Lead note: this part carries a wheel gearmotor on the side of a fork and lets the fitter tension the chain.

Datum is the motor's axis in its nominal position, x away from the wheel, y up. The fork's side plate has a 65 mm high window there, and M6 threads at (-50, -17), (-35, 48) and (25, 48). The motor comes through the window from inside. Its 63 mm flange ends level with the fork plate's outer face, with a 40 mm pilot 3 mm high and four M5 threads on a 52 mm circle, at 45° to the axes.

The motor must move from -2 to +4 mm along x. The chain's middle runs 24 mm outside the fork plate and pulls with up to 1,390 N. Its sprockets have pitch circles of 52 mm on the motor and 115 mm on the wheel, whose axle lies at (-180, -61.5). Above, 85 mm is free. Wet, muddy surroundings. 40 a year.

The motor must move in a straight line and then stay put, so I use a flat plate that slides on the fork's outer face and is clamped by the three M6 screws.

Each screw passes through a slot with 6 mm between its end centres. The slots are set 1 mm toward the wheel, because the travel is uneven: 4 mm one way and 2 mm the other. With about 8 kN in each screw and a friction of 0.15, the plate holds 3.6 kN against the chain's 1.39 kN in a straight pull. When the lower strand pulls, its line passes about 59 mm from the middle of the three screws and also twists the plate with 82 N m. The most loaded screw then needs about 1.0 kN of its 1.2 kN of grip, so the screws must keep their tension.

With bare cap screws they wouldn't: each head would bear on only about 13 mm² beside its slot, at over 600 MPa, and sink into the S235. So each screw has a DIN 7349 washer of 17 mm diameter and 3 mm thickness under its head, and is 16 mm long to fill the fork's thread. The washer bears on about 150 mm² of the plate, at some 53 MPa, and stays at least 1.5 mm inside the plate's edge over the whole travel. The head bears on the washer at about 220 MPa.

A 40.3 mm hole centres the motor's pilot, and four 5.5 mm holes take its screws.

The chain pulls 21 mm outside the plate's middle, which gives 29 N m. Across the large hole, 56 mm of width remains. Away from the wheel only one screw holds the plate, so I let one side of the shaft take the whole moment. At 6 mm thickness that is about 86 MPa, against a yield strength of 235 MPa.

The outline is a 102 × 96 mm rectangle, just enough to surround the slots. It is laser-cut from S235 and zinc plated.

The part in build123d (millimetres):

```python
"""Motor plate."""

from math import cos, radians, sin
from build123d import *

M5_HOLE = 5.5
M6_HOLE = 6.6
CHEEK_T = 6
MOTOR_PILOT = 40
MOTOR_PCD = 52
CHAIN_SET = (-2, 4)
SLIDE_AT, SLIDE, SLIDE_SCREWS = (-13, 14), (102, 96), [(-50, -17), (-35, 48), (25, 48)]  # the motor plate, about the motor
X = Vector(1, 0, 0)
CUT = Mode.SUBTRACT


def polar(r, angle):
    return r * cos(radians(angle)), r * sin(radians(angle))


def holes(d, points):
    """Round holes in the sketch being drawn."""
    with Locations(*points):
        Circle(d / 2, mode=CUT)


MOTOR_SCREWS = [polar(MOTOR_PCD / 2, a) for a in (45, 135, 225, 315)]

with BuildPart() as part:
    with BuildSketch():
        with Locations(SLIDE_AT):
            RectangleRounded(*SLIDE, 8)
        holes(MOTOR_PILOT + 0.3, [(0, 0)])
        holes(M5_HOLE, MOTOR_SCREWS)
        with Locations(*[Vector(p) - X * sum(CHAIN_SET) / 2 for p in SLIDE_SCREWS]):
            SlotCenterToCenter(CHAIN_SET[1] - CHAIN_SET[0], M6_HOLE, mode=CUT)  # for M6x16 screws, each with a washer 17 x 3 under its head
    extrude(amount=CHEEK_T)

result = part.part
```
